This lift-out cover closes the loading hole in a camper cabinet's 15 mm worktop and must lie flush as part of the work surface. Its recess is 280 x 810 mm with 10 mm corner radii; along each long side runs a ledge 10 wide, its top 7.5 below the surface, which leaves 260 x 810 open between them, with 5 mm corner radii, and the short ends have no ledge. It takes 650 N (66 kg) on a 100 mm square, is pushed up from below by one hand, and 300 a year are needed.

The cover has to fill the recess flush and come out by hand, so it is a plain board of the worktop's own 15 mm birch plywood, routed from below. At 274 x 804 mm with 7 mm corners it has a 3 mm gap all round, and it weighs about 2.2 kg.

A rebate 8 wide and 7.5 deep along each long side leaves a lip that sits on the ledge. The 258 mm tongue between the rebates drops into the 260 opening and centres the hatch within 1 mm. The lip keeps at least 6 mm of bearing when pushed to one side.

With 650 N over 100 mm of lip, and the reaction at its tip, the root sees 650 x 8 / (100 x 7.5² / 6) = 5.5 MPa. Endways, the tongue's square corners meet the opening's 5 mm corner radii after 1 mm, so an end gap can vary from 2 to 4 mm.

The model, in CadQuery:

```python
"""Hatch."""

import cadquery as cq

PLY = 15
GAP = 3
HATCH_W = 280
HATCH_L = 810
HATCH_R = 10
LEDGE = 10  # how far the worktop's ledges reach in under the hatch's long sides
REBATE, HATCH_PLAY = PLY / 2, 1  # the hatch lies in a rebate along both sides

rebates = (
    cq.Workplane("XY")
    .rarray(HATCH_W - HATCH_PLAY - LEDGE, 1, 2, 1)
    .rect(LEDGE + HATCH_PLAY, HATCH_L)
    .extrude(PLY - REBATE)
)

result = (
    cq.Workplane("XY")
    .rect(HATCH_W - 2 * GAP, HATCH_L - 2 * GAP)
    .extrude(PLY)
    .edges("|Z")
    .fillet(HATCH_R - GAP)
    .cut(rebates)
)
```
